A sight glass, 64 mm across and 8 mm thick, lies flush in a recess in the cover of an oil-filled switch. A flat metal ring, 100 mm outside and 46 mm inside, holds it down with four M6 screws on an 80 mm circle. This piece goes between the ring and the glass. An O-ring beneath the glass does the sealing and pushes it up, together with 0.6 bar of oil pressure. The place is outdoors and warms to 90 °C; 300 are needed a year.

The job is to keep metal off glass, not to seal. Pressure on the O-ring's 56 mm circle lifts the glass with 0.06 x π x 28² = 148 N, and a burr on a bare ring would put that on one point.

Vulcanised fibre is softer than the ring, yet hardly creeps under screws as rubber would. Sheet of 0.5 mm is enough to bed the glass. It does take up moisture, which I accept because no oil depends on it.

The piece covers the ring's whole face, 100 mm by 46 mm, with four 6.6 mm holes. If it covered only the glass, the ring would stand 0.5 mm off the cover at the screws and bend as they were tightened. A simple steel-rule die cuts outline and holes in one stroke.

The model, in build123d:

```python
"""Window gasket."""

from build123d import *

CUT = Mode.SUBTRACT


def around(count, first=0):
    return [first + 360 / count * k for k in range(count)]


WINDOW_BOLT_R = 40
WINDOW_BOLTS = around(4, 20)
GASKET_T = 0.5


def polar(r, angle, z=0):
    return Rot(0, 0, angle) * Pos(r, 0, z)


def outline(points):
    """A polygon; a third number rounds that corner."""
    with BuildSketch() as sketch:
        Polygon(*[p[:2] for p in points], align=None)
        for u, v, radius in [p for p in points if len(p) == 3]:
            fillet(sketch.vertices().sort_by_distance((u, v, 0))[0], radius)
    return sketch.sketch


def turned(points, mode=Mode.ADD, at=Pos()):
    """Revolves a section of (r, z) about the z axis of a place."""
    revolve(at * (Plane.XZ * outline(points)), Axis.Z.located(at), mode=mode)


def tube(outer, bore, z0, z1, mode=Mode.ADD, at=Pos()):
    turned([(bore / 2, z0), (outer / 2, z0), (outer / 2, z1), (bore / 2, z1)], mode, at)


def sunk(places, points):
    tool = Solid.revolve((Plane.XZ * outline(points)).face(), 360, Axis.Z)
    add([place * tool for place in places], mode=CUT)


def drilled(places, d, depth, point=False):
    sunk(places, [(0, 0), (d / 2, 0), (d / 2, -depth), (0, -depth - 0.3 * d * point)])


with BuildPart() as p:
    tube(100, 46, 0, GASKET_T)
    drilled([polar(WINDOW_BOLT_R, a, 1) for a in WINDOW_BOLTS], 6.6, 1)

result = p.part
```
